One sheet of the stator core in a small outer-rotor motor. A core takes 23 sheets and is about 8 mm high, so 23,000 are needed a year.

- Inside: the stack is bonded on a round 58.95 mm seat.
- Outside: 42 magnets, 5 mm wide, turn with their faces on an 81.15 mm circle. The field in the gap is about 0.96 T, alternating at up to 1.1 kHz. The gap should be under 0.4 mm but never close.
- Winding: 36 teeth, one coil each, of five turns of eight 0.4 mm strands, wound by hand. Each slot holds two coil sides, 10 mm² of copper, and a 0.15 mm insulating coat.
- Torque on the core: 3.1 N m at stall.
- The sheets must be insulated from one another and hold together without rivets.

Iron carrying 1.1 kHz has to be thin and insulated. The sheet is 0.35 mm M270-35A, the thinnest our press shop stamps; thinner would run cooler. At 23,000 a year a four-station die pays its way. The strip comes with bonding varnish, which insulates the sheets and joins them when baked.

Each tooth carries the flux of one magnet: at 3 mm wide that is 0.96 x 5 / 3 = 1.6 T. The yoke carries half of it through 1.5 mm, again 1.6 T. The slot left over is about 23 mm² inside its coat, so the copper fills 43%, which can be wound by hand.

The shoes are 5.2 mm wide, to gather the flux, and leave openings for the strands, 1.7 mm at their narrowest, 1.4 mm once coated. The outside is 80.4 mm, for a 0.375 mm gap. The 59 mm bore leaves 0.05 mm for adhesive, and a small notch in it shows how the sheets line up.

The model, in CadQuery:

```python
"""Stator lamination."""

import math
import cadquery as cq

CORE_BORE = 59
TEETH, CORE_D, YOKE_D = 36, 80.4, 62
TOOTH_W = 3  # under its coil, each tooth carries the flux of one pole
SHOE_R, SHOE_W, SLOT_CORNER, NOTCH_D = 39.4, 5.2, 0.2, 0.8
SHEET_T = 0.35


def polar(r, angle):
    return r * math.cos(math.radians(angle)), r * math.sin(math.radians(angle))


def slot_outline(coat=0):
    """The slot between the first tooth and the second, inside a coat of that thickness: corners (x, y, radius)."""
    tooth, shoe = TOOTH_W / 2 + coat, SHOE_W / 2 + coat
    side = [(YOKE_D / 2 + coat, tooth, SLOT_CORNER), (SHOE_R - coat, tooth, SLOT_CORNER), (SHOE_R - coat, shoe, 0), (CORE_D / 2 + 0.5, shoe, 0)]
    other = [(*polar(math.hypot(x, y), 360 / TEETH - math.degrees(math.atan2(y, x))), r) for x, y, r in side]
    return side + other[::-1]


def is_rounded(edge):
    c = edge.Center()
    return any(r and math.dist((x, y), (c.x, c.y)) < 0.01 for x, y, r in slot_outline())


slot = (
    cq.Workplane("XY")
    .polyline([corner[:2] for corner in slot_outline()])
    .close()
    .extrude(SHEET_T)
    .edges("|Z")
    .filter(is_rounded)
    .fillet(SLOT_CORNER)
    .val()
)
slots = cq.Workplane("XY").polarArray(0, 0, 360, TEETH).eachpoint(lambda loc: slot.moved(loc))

lamination = (
    cq.Workplane("XY")
    .circle(CORE_D / 2)
    .circle(CORE_BORE / 2)
    .extrude(SHEET_T)
    .cut(slots)
    .moveTo(CORE_BORE / 2, 0)  # index notch
    .circle(NOTCH_D / 2)
    .cutThruAll()
)

result = lamination
```
